- Protects the end of a seagoing drone's hull where it rubs on jetties, van floors and hands. The hull has the same shape at both ends.
- Datum: the corner where the deck box's upright wall meets the hull's flat top, on the centre line.
- The wall rises 27 mm above the datum. The flat top runs 150 mm out to the upright end face, over an edge of 34 mm radius.
- 65 mm below the datum the end face turns under in a chin of 110 mm radius. Cover at least the first 30 degrees of it.
- Vent heads, 11 mm across, stand on the top 107 mm out and 37 mm to the side, so 63 mm are free between them.
- The hull is painted nylon with a 2 mm wall and must not be pierced.
- Sun, salt water, scuffing.
- 20 a year.

The strip only has to wear in place of the paint, so it's a 1 mm band of ASA, which stands sunlight and salt. It is cut flat, about 300 mm long, and bent hot over a form; twenty a year need no mould.

It is 60 mm wide, which leaves 1.5 mm to a vent head on each side. It starts 2 mm below the top of the deck box's wall and turns onto the hull's top with a 3 mm radius on the hull side. Then it follows the 34 mm edge and the end face, and wraps 38 degrees of the chin, so its lower end lies beyond the part that meets a jetty first.

Except at that inner corner, the strip lies flat on the hull, so it can be bonded and no hole pierces the shell.

The part in CadQuery (millimetres):

```python
"""Rubbing strip. The brief's datum lies at x = 113, y = 0, z = 567; x runs out toward the end face and z up."""

import math

import cadquery as cq

SPINE_X = 263
SPINE_Z0 = 392
SPINE_Z1 = 567
BROW_R = 34
CHIN_R = 110
TOWER_X = 113
STRIP_W, STRIP_T, STRIP_TOP, STRIP_KNEE_R, STRIP_WRAP = 60, 1, 592, 2, 38

chin, brow = (SPINE_X - CHIN_R, SPINE_Z0 + CHIN_R), (SPINE_X - BROW_R, SPINE_Z1 - BROW_R)
knee_r = STRIP_KNEE_R + STRIP_T
knee = (TOWER_X + knee_r, SPINE_Z1 + knee_r)


def polar(centre, radius, angle):
    a = math.radians(angle)
    return (centre[0] + radius * math.cos(a), centre[1] + radius * math.sin(a))


result = (
    cq.Workplane("XZ")
    .moveTo(TOWER_X, STRIP_TOP)
    # inner side, from the top down to the chin
    .lineTo(*polar(knee, knee_r, 180))
    .threePointArc(polar(knee, knee_r, 225), polar(knee, knee_r, 270))
    .lineTo(*polar(brow, BROW_R, 90))
    .threePointArc(polar(brow, BROW_R, 45), polar(brow, BROW_R, 0))
    .lineTo(*polar(chin, CHIN_R, 0))
    .threePointArc(polar(chin, CHIN_R, -STRIP_WRAP / 2), polar(chin, CHIN_R, -STRIP_WRAP))
    # outer side, back up to the top
    .lineTo(*polar(chin, CHIN_R + STRIP_T, -STRIP_WRAP))
    .threePointArc(
        polar(chin, CHIN_R + STRIP_T, -STRIP_WRAP / 2), polar(chin, CHIN_R + STRIP_T, 0)
    )
    .lineTo(*polar(brow, BROW_R + STRIP_T, 0))
    .threePointArc(polar(brow, BROW_R + STRIP_T, 45), polar(brow, BROW_R + STRIP_T, 90))
    .lineTo(*polar(knee, STRIP_KNEE_R, 270))
    .threePointArc(polar(knee, STRIP_KNEE_R, 225), polar(knee, STRIP_KNEE_R, 180))
    .lineTo(TOWER_X + STRIP_T, STRIP_TOP)
    .close()
    .extrude(STRIP_W / 2, both=True)
)
```
